Design the body's half of the joint that lets a vacuum valve's actuator be lifted out for service, to sit permanently and gas-tight on the upper end of a 60 x 1.5 mm tube of 304L stainless steel. Measured up from the tube's end, the actuator's sealing ring (62.9 mm outside, with a 52 mm pilot 3.5 mm long below it and a 51 x 3 mm O-ring round the pilot) rests at 8 mm, and the actuator's base, 69 mm square with 6 mm corner cuts, lies at 13.7 mm and may press on the ring alone; a 44 mm poppet must pass. Four 10-32 bolts on a 56.5 mm square reach down to 4.75 mm and pull about 3.1 kN each (3 N m / (0.2 x 4.83 mm)), at 1e-8 mbar, under 1e-9 mbar l/s of helium leak, with bakes at 150 °C and 1,500 valves a year.

The actuator has to seal the same way however hard its bolts are tightened, so the ring lands on a metal ledge. The O-ring's room below the ledge is 2.3 mm deep and squeezes the 3 mm cord by 23%. The top face ends at 13.5 mm, so 0.2 mm stays open under the base and the whole bolt load goes through the ring.

The flange is turned from 304L, which welds to the tube; then its square is milled and the holes are tapped. A 63 mm recess with a tapered mouth guides the ring in, and the 52.4 mm throat leaves the poppet 4.2 mm all round.

The bolts engage 8.75 mm of thread: 3,100 / (π x 4.83 x 8.75 / 2) = 47 MPa in shear. Their holes can go right through, as they come out 7.5 mm outside the tube.

A 2 mm weld neck keeps heat away from the seal face. Its thin lip centres the tube and melts in as filler.

The part in FreeCAD (millimetres):

```python
"""Top flange. Z = 0 is the underside of its square, 2 mm above the tube's end."""

import math

import FreeCAD as App
import Part
from FreeCAD import Vector

NO10 = 4.83
EDGE = 0.3
LEAD_IN = (0.6, 1.6)  # only the 1.6 is used: the length of the recess's tapered mouth, which RECESS_LEAD widens
SHELL_D, WALL = 60, 1.5
BEAD_W, BEAD_H, BEAD_LAP, BEAD_PLAY = 2.5, 0.4, 0.8, 0.1
SQUARE, CORNER = 69, 6
FLANGE_T, FLANGE_NECK = 11.5, 2
BOLT_PITCH = 56.5
RECESS_D = 63
RECESS_H = 5.5
RECESS_LEAD = 1
THROAT_D = 52.4
BONNET_GLAND_D = 59.6
BONNET_GLAND_H = 2.3
BOLTS = [Vector(x, y, 0) for x in (-BOLT_PITCH / 2, BOLT_PITCH / 2) for y in (-BOLT_PITCH / 2, BOLT_PITCH / 2)]


def polyline(*points):
    """The edges through these (x, z) points."""
    return Part.makePolygon([Vector(x, 0, z) for x, z in points]).Edges


def turned(edges):
    """The solid that a closed half section makes about Z."""
    return Part.Face(Part.Wire(edges)).revolve(Vector(0, 0, 0), Vector(0, 0, 1), 360)


def weld_end(d, joint, way):
    """The half section of a seam's bead: a lip that centres the tube, and is melted in as the filler."""
    outer, bore, crown, end = d / 2, (d + BEAD_PLAY) / 2, d / 2 + BEAD_H, joint + way * BEAD_LAP
    lip = polyline((outer, joint), (bore, joint), (bore, end), (crown, end), (crown, joint))
    # the arc leaves the crown along the axis and runs out on the weld neck
    rise = BEAD_W - BEAD_LAP
    radius = (BEAD_H**2 + rise**2) / (2 * BEAD_H)
    half = math.asin(rise / radius) / 2
    arc = Part.Arc(
        Vector(crown, 0, joint),
        Vector(crown - radius * (1 - math.cos(half)), 0, joint - way * radius * math.sin(half)),
        Vector(outer, 0, end - way * BEAD_W),
    )
    return lip + [arc.toShape()]


def square_outline():
    a, b = SQUARE / 2, SQUARE / 2 - CORNER
    points = [(a, -b), (a, b), (b, a), (-b, a), (-a, b), (-a, -b), (-b, -a), (b, -a), (a, -b)]
    return Part.Face(Part.makePolygon([Vector(x, y, 0) for x, y in points]))


outer, inner = SHELL_D / 2, SHELL_D / 2 - WALL
ledge = FLANGE_T - RECESS_H
gland = ledge - BONNET_GLAND_H

flange = square_outline().extrude(Vector(0, 0, FLANGE_T))

# weld neck
bead = weld_end(SHELL_D, -FLANGE_NECK, -1)
neck = turned(bead + polyline((outer, -FLANGE_NECK + BEAD_W - BEAD_LAP), (outer, 0), (inner, 0),
                              (inner, -FLANGE_NECK), (outer, -FLANGE_NECK)))
flange = flange.fuse(neck).removeSplitter()

# throat, seal gland and register
room = turned(polyline(
    (0, 0), (inner, 0), (THROAT_D / 2, WALL), (THROAT_D / 2, gland - EDGE), (THROAT_D / 2 + EDGE, gland),
    (BONNET_GLAND_D / 2, gland), (BONNET_GLAND_D / 2, ledge), (RECESS_D / 2, ledge),
    (RECESS_D / 2, FLANGE_T - LEAD_IN[1]), (RECESS_D / 2 + RECESS_LEAD, FLANGE_T), (0, FLANGE_T), (0, 0)))
flange = flange.cut(room)

for place in BOLTS:
    flange = flange.cut(Part.makeCylinder(NO10 / 2, FLANGE_T, place))

result = flange.removeSplitter()
Part.show(result)
```
